A control cabinet of about 400 kg stands across the front of a yard vehicle. We need the crosspiece that carries it, 20 a year.

Measure from the vehicle's centre line and the front face of the deck's last cross member. The piece lies on two beams, each 150 mm wide and centred 150 mm either side. The cabinet's underside is 80 mm above them. Side walls stand at ±695 mm and may be touched; the next crossbar begins 165 mm ahead.

Four M8 cabinet bolts come down 55 mm ahead, at ±250 and ±600 mm. A cable plate above has M5 screws 75 mm ahead, at ±78 mm. Through that plate drop two bundles 46 mm thick, 75 mm ahead at ±35 mm, and one 26 mm thick, 113 mm ahead on the centre line. They go on down between the beams. Allow for three times the cabinet's weight in potholes.

Strength is not the difficulty. An outer bolt carries 3 kN in a pothole, 375 mm beyond the beam, which gives 1.1 kN m. On a 150 × 80 × 8 hollow section that is about 14 MPa. The same moment runs on between the beams, where a 50 mm hole is missing from top and bottom: about 20 MPa there, still far below the steel's 355 MPa.

The wall is chosen for its threads: 8 mm give an M8 bolt one full diameter, so no nuts are needed inside a closed tube. S355 section is sawn to 1,390 mm, the full width between the walls, then drilled and tapped in a jig.

The cables pass through two 50 mm holes and one of 32 mm, cut through top and bottom. The large holes end 60 mm from the centre line and the beams begin at 75 mm, so the bundles drop freely between them. A web of 20 mm remains between the two large holes.

Bare cut edges, only 2 to 3 mm from bundles that shake with the vehicle, would chafe them. So every edge of the cable holes is rounded to 1 mm, inside the tube too, where a long cutter reaches each wall through the hole opposite. Each bundle also wears a braided sleeve 1 mm thick where it passes through, tied to it below the tube. Above the tube only 3 mm remain under the cable plate, too little for a tie, so there thin tape holds the sleeve, put on before the plate is screwed down. The sleeves make the bundles 48 and 28 mm thick, and leave 1 mm round the large ones and 2 mm round the small one.

CAD program (FreeCAD, mm):

```python
"""Plinth. x runs across the vehicle from its centre line, y to the rear and z up.
The origin is the middle of the section: 75 mm ahead of the cross member's front face and 40 mm above the beams."""

import FreeCAD as App
import Part
from FreeCAD import Vector

PLINTH = (150, 80, 8)
BODY_Y = 700
SIDE_T = 5
INNER_Y = BODY_Y - SIDE_T
DECK_FRONT = 1545
CAB_BOLT_X = 1600
CAB_BOLT_YS = (-600, -250, 250, 600)
ENTRY_SCREWS = [(0, 78), (0, -78)]
DATA_HOLE = (38, 32)
CABLE_EDGE_R = 1  # the bundles shake against these edges, in braided sleeves


def holes(d, spots, depth, z):
    return [Part.makeCylinder(d / 2, depth, Vector(x, y, z)) for x, y in spots]


def rounded_bar(width, height, radius, x0, x1):
    bar = Part.makeBox(x1 - x0, width, height, Vector(x0, -width / 2, -height / 2))
    return bar.makeFillet(radius, [e for e in bar.Edges if e.BoundBox.XLength > 1])


def tube(section, x0, x1):
    """A hollow section along x."""
    width, height, wall = section
    outer = rounded_bar(width, height, 2 * wall, x0, x1)
    inner = rounded_bar(width - 2 * wall, height - 2 * wall, wall, x0, x1)
    return outer.cut(inner)


PLINTH_X = DECK_FRONT + PLINTH[0] / 2

part = tube(PLINTH, -INNER_Y, INNER_Y)
cutters = holes(8, [(y, PLINTH_X - CAB_BOLT_X) for y in CAB_BOLT_YS], PLINTH[2], PLINTH[1] / 2 - PLINTH[2])
cutters += holes(5, [(y, -x) for x, y in ENTRY_SCREWS], PLINTH[2], PLINTH[1] / 2 - PLINTH[2])
cutters += holes(50, [(-35, 0), (35, 0)], PLINTH[1], -PLINTH[1] / 2)
cutters += holes(DATA_HOLE[1], [(0, -DATA_HOLE[0])], PLINTH[1], -PLINTH[1] / 2)
part = part.cut(cutters)
# Within 65 mm of the centre line, the only circles are the edges of the cable holes
cable_edges = [e for e in part.Edges if isinstance(e.Curve, Part.Circle) and abs(e.CenterOfMass.x) < 65]
part = part.makeFillet(CABLE_EDGE_R, cable_edges)

result = part
Part.show(result)
```
